This part ties the top of a 629 kg underwater crawler together and passes the crane's lift to its pillars. Coordinates are (fore-aft, across) from the centre; aft is negative.

- Pillars, M10: (±138, ±320), (±138, ±919)
- Lifting hoops, Ø18 legs welded in: (±58.5, ±320), with a rib under each pair
- Outer water ducts, mouths Ø536 at (0, ±640); the centre duct's foam, 636 × 546 oval, passes through
- Duct screws, M6: (±138, ±279), (±138, ±361)
- Camera posts, M6: (±335, ±55)
- Guards, M5 from below: (±363, 0), (±310, ±708)
- Ø38 hose pipe, upright in grommets for 50 mm holes: (−435, 95), (−555, 95)
- Tether hoop, Ø18 rod, 132 wide, at −455: steady it

Keep it light; high weight makes the crawler tippy. Sea water, 20 a year.

I treat this as a skeleton: metal only where something is fastened. It is 5 mm 316, cut by laser in one piece, then tapped.

Two Ø590 openings clear the outer ducts' mouths, and a 640 × 550 window passes the foam with 2 mm all round. Between window and openings, bridges at least 70 wide remain. The hoops stand there, in line with the inner pillars, so each leg's 629 × 9.81 / 4 = 1.5 kN travels only 80 mm to a pillar.

Around the outer openings the band is 45 wide fore and aft. It narrows to 5 at the extreme ends, where nothing is fastened.

At the rear a tongue holds the hose pipe's two grommets. A bay beside it has a notch on each side for the tether hoop's legs.

Five millimetres gives M6 five full turns of thread, enough for ducts and camera posts.

The part in CadQuery (millimetres):

```python
"""Upper plate. Its tongue at the rear steadies the gooseneck, and the tether's eye in a notch on each side of the bay."""

import cadquery as cq
from math import atan2, cos, degrees, radians, sin

DECK_U = 597
ROTOR_PITCH = 640
ROTORS = (-ROTOR_PITCH, 0, ROTOR_PITCH)
INLET_U = -435
INLET_V = 95
INLET_R = 60
OUTLET_U = INLET_U - 2 * INLET_R
UPPER_T = 5
UPPER_HOLE_R = 295
UPPER_WINDOW = (640, 550)
GROMMET_HOLE, TONGUE_BAY = 50, (-400, 40)  # the bay's floor and half width
DUCT_BOLT_U, DUCT_BOLT_V = 138, 279
PILLARS = [(u, s * v) for v in (ROTOR_PITCH / 2, ROTOR_PITCH + DUCT_BOLT_V) for s in (-1, 1) for u in (DUCT_BOLT_U, -DUCT_BOLT_U)]
DUCT_BOLTS = [(u, v + s * DUCT_BOLT_V) for v in ROTORS for s in (-1, 1) for u in (DUCT_BOLT_U, -DUCT_BOLT_U) if abs(v + s * DUCT_BOLT_V) < ROTOR_PITCH]
DUCT_FLAT = 300
CENTRE_FLANGE_U = 390
HOOP_ROD = 18
HOOP_W = 135
EYE_U = -455
EYE_ROD = 18
EYE_W = 132
CAGE_U = 385
CAGE_R = 340
CAGE_END = 65
CAGE_ROD = 6
CAGE_BARS = 21
CAGE_HEADS = (3, 10, 17)
CAGE_BIG_R = CAGE_R + (ROTOR_PITCH**2 + (CAGE_U - CAGE_R) ** 2) / (2 * (CAGE_U - CAGE_R))
CAGE_CROSSING = CAGE_ROD - 0.25  # crossed wires sink into each other as they are welded
CAGE_SWEEP = degrees(atan2(ROTOR_PITCH, CAGE_BIG_R - CAGE_U))
CAGE_TAB_IN = 28
MAST_SCREW = (335, 55)


def polar(r, angle, centre=(0, 0)):
    return centre[0] + r * cos(radians(angle)), centre[1] + r * sin(radians(angle))


def outline(*corners):
    """A plate through the corners (x, y); a third number rounds that corner."""
    plate = cq.Workplane("XY").polyline([c[:2] for c in corners]).close().extrude(UPPER_T)
    for x, y, *size in corners:
        if size:
            plate = plate.edges(cq.selectors.NearestToPointSelector((x, y, UPPER_T / 2))).fillet(size[0])
    return plate


def both_ends(points):
    return [(s * u, s * v) for s in (1, -1) for u, v in points]


def cage_place(k, out=0):
    """Where the k-th bar of the front guard stands on its rails, and the way that faces out."""
    big, small = CAGE_BIG_R * radians(CAGE_SWEEP), CAGE_R * radians(CAGE_END - CAGE_SWEEP)
    run = (2 * k / (CAGE_BARS - 1) - 1) * (big + small - 6)
    side = 1 if run > 0 else -1
    if abs(run) <= big:
        angle = degrees(run / CAGE_BIG_R)
        return (*polar(CAGE_BIG_R + out, angle, (CAGE_U - CAGE_BIG_R, 0)), angle)
    angle = side * (CAGE_SWEEP + degrees((abs(run) - big) / CAGE_R))
    return (*polar(CAGE_R + out, angle, (0, side * ROTOR_PITCH)), angle)


CAGE_TOP_SCREWS = both_ends([cage_place(k, CAGE_CROSSING - CAGE_TAB_IN)[:2] for k in CAGE_HEADS])
HOOP_LEGS = [(s * (HOOP_W - HOOP_ROD) / 2, v) for v in (-ROTOR_PITCH / 2, ROTOR_PITCH / 2) for s in (1, -1)]
GROMMETS = [(INLET_U, INLET_V), (OUTLET_U, INLET_V)]
MAST_SCREWS = both_ends([(MAST_SCREW[0], s * MAST_SCREW[1]) for s in (1, -1)])

tip, finger, far, (floor, near) = OUTLET_U - 55, EYE_U - 30, INLET_V + 55, TONGUE_BAY
tongue = outline((-300, -90), (-300, far), (tip, far, 50), (tip, near, 50), (floor, near, 12), (floor, -near, 12), (finger, -near, 8), (finger, -90, 20))

part = (
    cq.Workplane("XY")
    .rect(2 * DUCT_BOLT_U + 90, ROTOR_PITCH * 1.3)
    .extrude(UPPER_T)
    .union(cq.Workplane("XY").slot2D(2 * CENTRE_FLANGE_U, 2 * DUCT_FLAT).extrude(UPPER_T))
    .union(cq.Workplane("XY").pushPoints([(0, -ROTOR_PITCH), (0, ROTOR_PITCH)]).circle(CAGE_R).extrude(UPPER_T))
    .intersect(cq.Workplane("XY").rect(2 * DECK_U, 2 * (ROTOR_PITCH + DUCT_FLAT)).extrude(UPPER_T))
    .union(tongue)
    .cut(cq.Workplane("XY").center(EYE_U, 0).slot2D(EYE_W + 0.2, EYE_ROD + 0.2, 90).extrude(UPPER_T))
    .cut(cq.Workplane("XY").slot2D(*UPPER_WINDOW).extrude(UPPER_T))
)
for d, centres in ((2 * UPPER_HOLE_R, [(0, -ROTOR_PITCH), (0, ROTOR_PITCH)]), (11, PILLARS), (6, DUCT_BOLTS + MAST_SCREWS), (5, CAGE_TOP_SCREWS),
                   (HOOP_ROD + 0.2, HOOP_LEGS), (GROMMET_HOLE, GROMMETS)):
    part = part.faces(">Z").workplane(origin=(0, 0, UPPER_T)).pushPoints(centres).hole(d)

result = part
```
